- Closes the left side of the suction channel under a pool cleaner, so that water is drawn in along the floor.
- Heights are from the pool floor; y is rearward from the centre of the suction mouth.
- Above it: a soft pad with its underside at 14 mm, under a rigid plate with its top at 19 mm. Three slots, 2.6 mm wide and 14.2 mm long, pass through both at y -62, 4 and 62.
- The channel runs from a curtain at y -92.5 to a slanted panel that reaches y 85 near the floor.
- The head creeps forward, toward -y, in small shocks, over steps and grit. The flap must not carry it.
- Chlorinated water to 35 °C; must not mark a vinyl liner.
- The owner replaces it by hand.
- 30,000 a year.

A strip that meets grit and a vinyl liner has to be soft, so this is moulded polyurethane, 2.4 mm thick. It runs from y -92 to 84 and fills the channel's length.

Its lower edge hangs 1.5 mm above the floor: low enough to make the water enter along the floor, high enough that the feet carry the head. The front corner is cut back from 9 mm height over 8 mm of length, so the flap rides up a step instead of catching on it. A small toe, 1.6 mm deep, runs along the outer face near the bottom.

Three tabs pass up through the slots. Each has a barb at both ends, 15.6 mm over the pair against a 14.2 mm slot, so 0.7 mm catches on each end. The tab tops taper to lead in. The material squeezes through by hand, and no separate fastener is needed.

The model, in CadQuery:

```python
"""Left seal flap."""

import cadquery as cq

PAD_Z = 14
DECK_Z = 19
FIN_LIFT = 1.5
FLAP_T = 2.4
FLAP_FRONT = -92
FLAP_REAR = 84
FLAP_TOE = 1.6
FLAP_TABS, FLAP_TAB_W, FLAP_BARB = (-62, 4, 62), 14, 0.8
side = 1

half, catch = FLAP_TAB_W / 2, DECK_Z + 0.05
flap = (
    cq.Workplane("YZ")
    .workplane(offset=-FLAP_T / 2)
    .polyline([(FLAP_FRONT, PAD_Z), (FLAP_FRONT, 9), (FLAP_FRONT + 8, FIN_LIFT), (FLAP_REAR, FIN_LIFT), (FLAP_REAR, PAD_Z)])
    .close()
    .extrude(FLAP_T)
)

tab = [(half, PAD_Z - 1), (half, catch), (half + FLAP_BARB, catch), (half + FLAP_BARB, catch + 0.8), (half - 1.5, catch + 4)]
barbed_tab = (
    cq.Workplane("YZ")
    .workplane(offset=-FLAP_T / 2)
    .polyline(tab + [(-y, z) for y, z in tab[::-1]])
    .close()
    .extrude(FLAP_T)
)
for y in FLAP_TABS:
    flap = flap.union(barbed_tab.translate((0, y, 0)))

toe = (
    cq.Workplane("YZ")
    .workplane(offset=FLAP_T / 2)
    .moveTo(FLAP_FRONT + 10, FIN_LIFT + 0.2)
    .rect(FLAP_REAR - FLAP_FRONT - 11, 3.5, centered=False)
    .extrude(FLAP_TOE, taper=20)
)
flap = flap.union(toe)

if side < 0:
    flap = flap.mirror("YZ")

result = flap
```
